Two chain sprockets hang under a beam, each on a sliding plate. This part gives an adjusting screw something to push from, so that the chain can be tightened.

Datum: the beam's underside, and the near edge of the sliding plate in its middle position.
- Beam: two M8 threads through a 9 mm flange, 30 mm apart across the beam, 22 mm from the plate's edge.
- Plate: 8 mm thick, flat against the beam, moving up to 11.75 mm either way.
- Screw: M6, along the beam, meeting the plate's edge.
- Force back along the screw: up to 2.2 kN.
- Chain strands run on both sides, 86 mm apart in the clear.
- Damp air.
- Two per machine, 300 a year.

A plain block of S235 flat bar does this: 50 mm across the beam, 20 along it and 12 deep. It is sawn to length, drilled, tapped and zinc plated, with nothing to weld or bend.

Two 9 mm holes, 30 mm apart, take the M8 screws into the flange. The M6 thread runs through the full 20 mm, more than three times the screw's diameter, so the thread isn't the weak point at 2.2 kN. It lies 6 mm below the beam, at the block's mid depth, and meets the edge of the 8 mm plate.

The block's face stands 12 mm from the plate's middle position, so the plate can come back its full 11.75 mm without touching. At 50 mm wide it leaves 18 mm to the chain on each side.

The part in OpenSCAD (millimetres):

```openscad
// Take-up block.
//
// z = 0 is the beam's underside. y runs along the beam toward the sliding plate,
// from the block's middle, 22 short of the plate's edge.

$fn = 96;

CLEAR_M8 = 9;
UNDER_X = 15;  // of the M8 screws, to each side of the beam's middle
TAKE_UP = [50, 20, 12];
PUSH_D = 6;
eps = 0.1;

module block() {  // its M6 screw pushes the sliding plate away from it
    difference() {
        translate([-TAKE_UP[0] / 2, -TAKE_UP[1] / 2, -TAKE_UP[2]])
            cube(TAKE_UP);

        for (x = [-UNDER_X, UNDER_X])
            translate([x, 0, -TAKE_UP[2] - eps])
                cylinder(d = CLEAR_M8, h = TAKE_UP[2] + 2 * eps);

        translate([0, 0, -TAKE_UP[2] / 2])
            rotate([90, 0, 0])
                cylinder(d = PUSH_D, h = TAKE_UP[1] + 2 * eps, center = true);
    }
}

block();
```
